A sensor tower ends in an overhanging head, and inside it we need one part that carries a lidar and a camera bracket. Take x forward from the tower's front face, z up from the seam between column and head.

The head's sheet sides are 144 mm apart inside and reach forward to x 182. The part is welded between them.
- Lidar, 0.45 kg: hangs below with its top flange at z 140, four M4 screws from below at x 114 and 162, y ±60.
- Camera bracket: bolts to the front at x 0, two M5 at y ±32, z 55. Its lead passes at z 40 through a 20 mm hole.
- A beacon stands above at x 67; its 22 mm nut and the lidar's lead must be reachable from below.

The lidar must stay level. Coated with the tower; 300 a year.

The lidar needs a level face and the bracket an upright one, so a single L does both. It is laser-cut from 3 mm S235 and folded once: an upright wall 140 mm high that closes the tower's front, and a shelf 178 mm long that stops 4 mm short of the nose.

It is 144 mm wide and fits between the head's sides. Welded to both, the shelf is held along its edges and does not hang from the bend alone, which keeps the lidar level.

The lidar's four holes and the bracket's two take self-clinching nuts, M4 and M5, because a spanner hardly reaches behind them once the head is welded. A 46 mm hole under the beacon lets a hand tool reach its nut, and then takes a grommet for the lidar's lead. The edges are tumbled before welding.

CAD program (CadQuery, mm):

```python
"""Head shelf. The brief's x 0, the tower's front face, is x = 338 here, and its z 0, the seam, is z = 1920."""

import cadquery as cq

T3 = 3.04
CLINCH = {4: 5.4, 5: 6.4}  # holes for self-clinching nuts
CABLE_HOLE = 20
TOWER_FRONT = 338
TOWER_HALF = 75
TOWER_SEAM = 1920
TOWER_NOSE = 520
SHELF_Z = 2060
BEACON_X = 405
TOWER_HOLE = 46
LIDAR_X = 476
LIDAR_SCREWS = [(x, y) for x in (-24, 24) for y in (-60, 60)]
CAMERA_BRACKET_SCREWS, CAMERA_CABLE_Z = [(-32, 1975), (32, 1975)], 1960
BEND = 3  # inside radius

TOWER_INSIDE = TOWER_HALF - T3

shelf = (
    cq.Workplane("XZ")
    .moveTo(TOWER_FRONT, TOWER_SEAM)
    .lineTo(TOWER_FRONT, SHELF_Z - BEND)
    .tangentArcPoint((TOWER_FRONT + BEND, SHELF_Z), relative=False)
    .lineTo(TOWER_NOSE - 4, SHELF_Z)
    .lineTo(TOWER_NOSE - 4, SHELF_Z + T3)
    .lineTo(TOWER_FRONT + BEND, SHELF_Z + T3)
    .tangentArcPoint((TOWER_FRONT - T3, SHELF_Z - BEND), relative=False)
    .lineTo(TOWER_FRONT - T3, TOWER_SEAM)
    .close()
    .extrude(TOWER_INSIDE, both=True)
)

front = cq.Workplane("YZ", origin=(TOWER_FRONT, 0, 0))
shelf = shelf.cut(front.pushPoints(CAMERA_BRACKET_SCREWS).circle(CLINCH[5] / 2).extrude(-T3))
shelf = shelf.cut(front.center(0, CAMERA_CABLE_Z).circle(CABLE_HOLE / 2).extrude(-T3))

# for the lidar's lead and the beacon's nut
shelf = shelf.cut(cq.Workplane("XY", origin=(BEACON_X, 0, SHELF_Z)).circle(TOWER_HOLE / 2).extrude(T3))
shelf = shelf.cut(
    cq.Workplane("XY", origin=(LIDAR_X, 0, SHELF_Z)).pushPoints(LIDAR_SCREWS).circle(CLINCH[4] / 2).extrude(T3)
)

result = shelf
```
